Fixed body and cylinder block of a small pneumatic slide, 6,000 a year. Datum: x from its rear face, y from the middle, z from the machine plate.
- Two pistons for 8 mm bores at y ±7.5, z 6.5; their seals travel from x 28 to 80.
- Inserts with 30° shoulders close the bores: 9 mm mouths, 3.2 deep behind and 9 in front, 9 mm circlip grooves from x 2.2 and 97.4 outwards.
- M5 air fittings on the -y side; proof pressure 1.05 MPa.
- A 13 mm wide guide bar lies at z 12.5 from x 29 forwards; M3 screws from below at x 34, 55, 76, 97.
- Machine plate: M4 at x 20, 43, 66, 89; 3 mm dowels at y -15, x 43 and 89.
- Stop block, 7 mm wide, at x 95, -y side: M3 at z 4.2 and 10.7; 270 N forwards.
- 4 mm round switches on the +y side.
- The table passes at z 14, outside y ±18 at z 13.4; its buffer stops at x 100.5.

The long bores, switch grooves and flat seats all run along x, so I take a hollow extrusion in 6063-T6, saw it to 100.5 mm and machine it. Hard anodising gives the seals a hard bore.

Height is tight: 2 mm of metal stays between each 8 mm bore and the guide's seat. The guide's M3 and the machine's M4 screws use the 7 mm web between the bores.

Each M5 port, at x 24.5 and 84.5, lies outside the seals' travel. A 1.8 mm drilling runs on from it, 23.8 mm deep, through the near bore and the web into the far one. It feeds both cylinders without a plug and misses the nearest M4 thread by 1.6 mm.

The guide's seat is 13.06 mm wide with upright flanks and a rear shoulder. Reliefs in its corners let the guide's square end reach that shoulder.

The stop block gets a seat 1 mm deep and 7.2 mm wide, placed so that its front flank takes the 270 N instead of the screws. The rear face has four M3 holes.

The model, in build123d:

```python
"""Body."""

import math
from build123d import *

FRONT = (1, 0, 0)
REAR = (-1, 0, 0)
PORT_SIDE = (0, -1, 0)
UP = (0, 0, 1)
DOWN = (0, 0, -1)
SIDES = (-1, 1)
PITCH = {2: 0.4, 2.5: 0.45, 3: 0.5, 4: 0.7, 5: 0.8, 6: 1}
CLEARANCE = {2: 2.2, 2.5: 2.9, 3: 3.4}
COUNTERBORE = {2.5: (5, 1.5), 3: (6, 3.2)}  # M2.5 for ISO 7380 button heads, M3 for ISO 4762 cap heads
LEAD_IN, DRILL_POINT, SPARE_PITCHES = 0.3, 140, 2
MOUTH = 0.2  # countersink of a tapped hole
BODY_L, BODY_H, BODY_PORT_Y, BODY_SENSOR_Y, BODY_EDGE = 100.5, 13.5, -20, 17, 0.5
SEAT_Z, LEDGE_Y = 13, -17.7
REGISTER_Z, REGISTER_RELIEF_D = 12.5, 4  # under the guide the seat steps down, to locate it by its flanks and its rear end
SEAT_PLAY = 0.06  # of the guide in its register; about half is left after anodising
FLUTE_FROM, FLUTE_TO, FLUTE_DEPTH, FLUTE_SLOPE, BARREL_R = 4.6, 11.7, 0.7, 1.3, 6
SENSOR_D, SENSOR_MOUTH, SENSOR_LIP_R, SENSOR_Y, SENSOR_ZS = 4.2, 3.4, 0.3, 14.6, (3.4, 9.4)  # round grooves for 4 mm cylinder switches
BORE, BORE_Y, BORE_Z = 8, 7.5, 6.5
BORE_MOUTH, REAR_MOUTH_L, FRONT_MOUTH_L, SEAL_LEAD = 9, 3.2, 9, 30  # depths and lead-in angle
RING_GROOVE_D, RING_GROOVE_W, REAR_RING_X, FRONT_RING_X = 9.4, 0.9, 2.2, 97.4  # DIN 472 grooves, placed by their inner flanks
PORT_XS, PORT_THREAD_L = (24.5, 84.5), 4.5  # M5 x 0.8 air ports
PASSAGE_D = 1.8  # wide enough for a drill that reaches the far bore
PASSAGE_L = 23.8
BASE_XS, BASE_THREAD_L = (20, 43, 66, 89), 8.2  # M4 mounting holes
LOCATOR_D, LOCATOR_DEPTH, LOCATOR_SLOT_L = 3.04, 3, 4  # hole and slot for ISO 2338 3 mm dowels: 3 H9 once anodised
BASE_LOCATOR_Y, BASE_SLOT_X, BASE_DOWEL_X = -15, BASE_XS[1], BASE_XS[3]
REAR_HOLE_YS, REAR_HOLE_ZS, REAR_THREAD_L = (0, -15), (3.4, 9.9), 4
GUIDE_SCREW_XS = (34, 55, 76, 97)
SIDE_SEAT_DEPTH = 1
SIDE_SEAT_Y = BODY_PORT_Y + SIDE_SEAT_DEPTH
SIDE_SEAT_PLAY, LOADED_FLANK_PLAY = 0.2, 0.03  # of the stop block before anodising: in all, and at the flank that takes the blow
SIDE_SEAT_SHIFT = SIDE_SEAT_PLAY / 2 - LOADED_FLANK_PLAY
GUIDE_X = 29
GUIDE_W = 13
BRACKET_X = 95
BRACKET_T = 7
BRACKET_SCREW_ZS = (4.2, 10.7)
BRACKET_THREAD_L = 5.3
BORES_REAR = [(0, s * BORE_Y, BORE_Z) for s in SIDES]
PORTS = [(x, BODY_PORT_Y, BORE_Z) for x in PORT_XS]
BASE_HOLES = [(x, 0, 0) for x in BASE_XS]
BASE_GUIDE_HOLES = [(x, 0, 0) for x in GUIDE_SCREW_XS]
REAR_HOLES = [(0, y, z) for y in REAR_HOLE_YS for z in REAR_HOLE_ZS]
BRACKET_SEAT = (BRACKET_X - SIDE_SEAT_SHIFT, BODY_PORT_Y, BODY_H / 2)
BRACKET_SEAT_HOLES = [(BRACKET_X, SIDE_SEAT_Y, z) for z in BRACKET_SCREW_ZS]
HANGING = (Align.CENTER, Align.CENTER, Align.MAX)


def tan(degrees):
    return math.tan(math.radians(degrees))


def facing(way, point):
    """A place whose z axis points that way."""
    return Plane(point, x_dir=(0, 1, 0) if way[0] else (1, 0, 0), z_dir=way).location


def on(way, points):
    return Locations(*[facing(way, p) for p in points])


def polygon(points, plane=Plane.XZ):
    """A face through the points; on the XZ plane they are (radius, height) of a turned piece."""
    return Face(Wire.make_polygon([plane.from_local_coords(p) for p in points]))


def drilled(d, depth):
    """Cuts a blind hole that ends in the drill's point."""
    outline = [(0, 0), (d / 2, 0), (d / 2, -depth), (0, -depth - d / 2 / tan(DRILL_POINT / 2))]
    add(Solid.revolve(polygon(outline), 360, Axis.Z), mode=Mode.SUBTRACT)


def countersunk(d, edge=MOUTH):
    Cone(d / 2 - edge, d / 2 + edge, 2 * edge, align=HANGING, mode=Mode.SUBTRACT)


def tapped(size, length, blind=True):
    """Cuts a tapped hole with its countersink and, if blind, the tap drill's overrun."""
    Cylinder(size / 2, length, align=HANGING, mode=Mode.SUBTRACT)
    countersunk(size)
    if blind:
        drilled(size - PITCH[size], length + SPARE_PITCHES * PITCH[size])


def counterbored(size, length, depth=None):
    d, usual = COUNTERBORE[size]
    Cylinder(CLEARANCE[size] / 2, length, align=HANGING, mode=Mode.SUBTRACT)
    Cylinder(d / 2, depth or usual, align=HANGING, mode=Mode.SUBTRACT)


def corners(sketch, points):
    return [sketch.vertices().sort_by_distance((*p, 0))[0] for p in points]


def body_section():
    """The finished section in (y, z), without the bores."""
    seat = (GUIDE_W + SEAT_PLAY) / 2
    with BuildSketch() as section:
        Polygon((BODY_PORT_Y, 0), (BODY_SENSOR_Y, 0), (BODY_SENSOR_Y, BODY_H), (seat, BODY_H), (seat, SEAT_Z), (-seat, SEAT_Z),
                (-seat, BODY_H), (LEDGE_Y, BODY_H), (LEDGE_Y, SEAT_Z), (BODY_PORT_Y, SEAT_Z), align=None)
        chamfer(corners(section, [(BODY_PORT_Y, 0), (BODY_SENSOR_Y, 0), (BODY_SENSOR_Y, BODY_H), (BODY_PORT_Y, SEAT_Z)]), BODY_EDGE)
        chamfer(corners(section, [(seat, BODY_H), (-seat, BODY_H)]), MOUTH)
        chamfer(corners(section, [(LEDGE_Y, BODY_H)]), LEAD_IN)
        with BuildSketch(mode=Mode.SUBTRACT):
            Polygon((FLUTE_FROM, 0), (FLUTE_TO, 0), (FLUTE_TO - FLUTE_SLOPE, FLUTE_DEPTH), (FLUTE_FROM + FLUTE_DEPTH, FLUTE_DEPTH), align=None)
            with Locations((BORE_Y, BORE_Z)):
                Circle(BARREL_R, mode=Mode.SUBTRACT)
            mirror(about=Plane.YZ)
        with Locations(*[(SENSOR_Y, z) for z in SENSOR_ZS]):
            Circle(SENSOR_D / 2, mode=Mode.SUBTRACT)
            Rectangle(SENSOR_D, SENSOR_MOUTH, align=(Align.MIN, Align.CENTER), mode=Mode.SUBTRACT)
        fillet(corners(section, [(BODY_SENSOR_Y, z + s * SENSOR_MOUTH / 2) for z in SENSOR_ZS for s in SIDES]), SENSOR_LIP_R)
    return section.sketch


def locator_sketch(dowel_x, slot_x, y, z):
    with BuildSketch(Plane.XY.offset(z)) as sketch:
        with Locations((dowel_x, y)):
            Circle(LOCATOR_D / 2)
        with Locations((slot_x, y)):
            SlotOverall(LOCATOR_SLOT_L, LOCATOR_D)
    return sketch.sketch


lead = (BORE_MOUTH - BORE) / 2 / tan(SEAL_LEAD)
mouth, groove, front = BORE_MOUTH / 2, RING_GROOVE_D / 2, BODY_L - FRONT_MOUTH_L
barrel = [(0, 0), (mouth + MOUTH, 0), (mouth, MOUTH), (mouth, REAR_RING_X - RING_GROOVE_W), (groove, REAR_RING_X - RING_GROOVE_W),
          (groove, REAR_RING_X), (mouth, REAR_RING_X), (mouth, REAR_MOUTH_L), (BORE / 2, REAR_MOUTH_L + lead),
          (BORE / 2, front - lead), (mouth, front), (mouth, FRONT_RING_X), (groove, FRONT_RING_X), (groove, FRONT_RING_X + RING_GROOVE_W),
          (mouth, FRONT_RING_X + RING_GROOVE_W), (mouth, BODY_L - MOUTH), (mouth + MOUTH, BODY_L), (0, BODY_L)]
with BuildPart() as body:
    extrude(Plane.YZ * body_section(), BODY_L, dir=FRONT)
    with BuildSketch(Plane.XY.offset(REGISTER_Z)):
        with Locations((GUIDE_X, 0)):
            Rectangle(BODY_L - GUIDE_X, GUIDE_W + SEAT_PLAY, align=(Align.MIN, Align.CENTER))
        with Locations((GUIDE_X + REGISTER_RELIEF_D / 2, 0)):
            SlotCenterToCenter(GUIDE_W + SEAT_PLAY, REGISTER_RELIEF_D, rotation=90)
    extrude(amount=BODY_H - REGISTER_Z, mode=Mode.SUBTRACT)
    with on(FRONT, BORES_REAR):
        add(Solid.revolve(polygon(barrel), 360, Axis.Z), mode=Mode.SUBTRACT)
    with on(PORT_SIDE, PORTS):
        tapped(5, PORT_THREAD_L)
        drilled(PASSAGE_D, PASSAGE_L)
    with on(PORT_SIDE, [BRACKET_SEAT]):
        Box(BRACKET_T + SIDE_SEAT_PLAY, BODY_H, SIDE_SEAT_DEPTH, align=HANGING, mode=Mode.SUBTRACT)
    with on(PORT_SIDE, BRACKET_SEAT_HOLES):
        tapped(3, BRACKET_THREAD_L)
    with on(REAR, REAR_HOLES):
        tapped(3, REAR_THREAD_L)
    with on(DOWN, BASE_HOLES):
        tapped(4, BASE_THREAD_L, blind=False)
        Hole((4 - PITCH[4]) / 2)
    with on(DOWN, BASE_GUIDE_HOLES):
        counterbored(3, REGISTER_Z)
    extrude(locator_sketch(BASE_DOWEL_X, BASE_SLOT_X, BASE_LOCATOR_Y, 0), LOCATOR_DEPTH, dir=UP, mode=Mode.SUBTRACT)

result = body.part
```
